The gripper of a rubber-stacking robot is a long box. Its two long sides tie the upper bars, which hang from the robot, to the lower bars, which carry the needles. 240 a year.

Datum: middle of the box's top edge, y along the box, z up. Between the end plates there are 921 mm. The bars are 25.4 high, with outer faces in one plane. The upper one lies from z = 0 to −25.4, the lower one from −65.6 to −91. Both take M6 screws at y = ±40, ±164 and ±265, at mid height. A stripper plate rests at z = −101 to −107 and should be shielded at its edge. Nothing may hang below −129.

Blocks stand close alongside, so the outside must be smooth and at most 12 thick. Stripping pulls down with 1 kN a side. Staff want to look inside. Every kilogram comes off the payload.

Weight and a smooth outside decide this part. I take 6061-T6 aluminium plate, 6.35 thick. A wall weighs about 1.8 kg, where steel would weigh over 5.

The thickness follows from the screws. A countersink for M6 is 3.4 deep and leaves 2.9 under the head, so all heads lie flush. Twelve screws tie the wall to both bars. The pull of 1 kN is under 170 N for each of the six in the lower bar.

The wall is 920.9 long, to fit between the end plates, and 116 high. It covers the stripper plate's edge by 9 mm and stays above the limit.

Four 30 mm holes at y = ±135 and ±370, at z = −58, let staff look in. They are laser-cut with the outline. The screw holes are drilled and countersunk afterwards in a jig, to match the bars. The cut edges are broken on the router.

The model, in FreeCAD:

```python
"""Side wall, drawn lying flat: X is the box's y, Y is its height z, and Z runs outward from the face that lies on the bars."""

import FreeCAD as App
import Part
from FreeCAD import Vector


def mirrored(values):
    return sorted([*values, *(-v for v in values)])


CLEAR = {3: 3.4, 4: 4.5, 5: 5.5, 6: 6.6, 8: 9, 10: 11, 12: 13.5, 16: 17.5}
SUNK_HEAD = 2.24  # ISO 10642, times the thread
GRIP_LONG = 940
GRIP_HIGH = 116
SIDE_THICK = 6.35
END_THICK = 9.53
SIDE_HOLES, SIDE_HOLE_D, SIDE_HOLE_Z = mirrored([135, 370]), 30, -58
BAR_HIGH = 25.4
NEEDLE_BAR_UNDER = -91
CYLINDER_AT = 230
CYLINDER = (54, 120, 150)
BULKHEAD_THICK = 12.7
SIDE_SCREWS = mirrored([40, 265])
INSIDE_LONG = GRIP_LONG - 2 * END_THICK
BAR_LEVELS = (-BAR_HIGH / 2, NEEDLE_BAR_UNDER + BAR_HIGH / 2)
BULKHEAD_AT = CYLINDER_AT - (CYLINDER[1] + BULKHEAD_THICK) / 2


def countersunk(point, screw, top, floor):
    x, y = point
    drill_r, head_r = CLEAR[screw] / 2, SUNK_HEAD * screw / 2
    sink = top - (head_r - drill_r)
    hole = Part.makeCylinder(drill_r, sink - floor, Vector(x, y, floor))
    head = Part.makeCone(drill_r, head_r, top - sink, Vector(x, y, sink))
    return hole.fuse(head)


BAR_SIDE_HOLES = [(y, z) for y in SIDE_SCREWS + mirrored([BULKHEAD_AT]) for z in BAR_LEVELS]

wall = Part.makeBox(INSIDE_LONG, GRIP_HIGH, SIDE_THICK, Vector(-INSIDE_LONG / 2, -GRIP_HIGH, 0))
sight_holes = [Part.makeCylinder(SIDE_HOLE_D / 2, SIDE_THICK + 2, Vector(y, SIDE_HOLE_Z, -1)) for y in SIDE_HOLES]
bar_screws = [countersunk(p, 6, SIDE_THICK, -1) for p in BAR_SIDE_HOLES]

result = wall.cut(sight_holes + bar_screws)
Part.show(result)
```
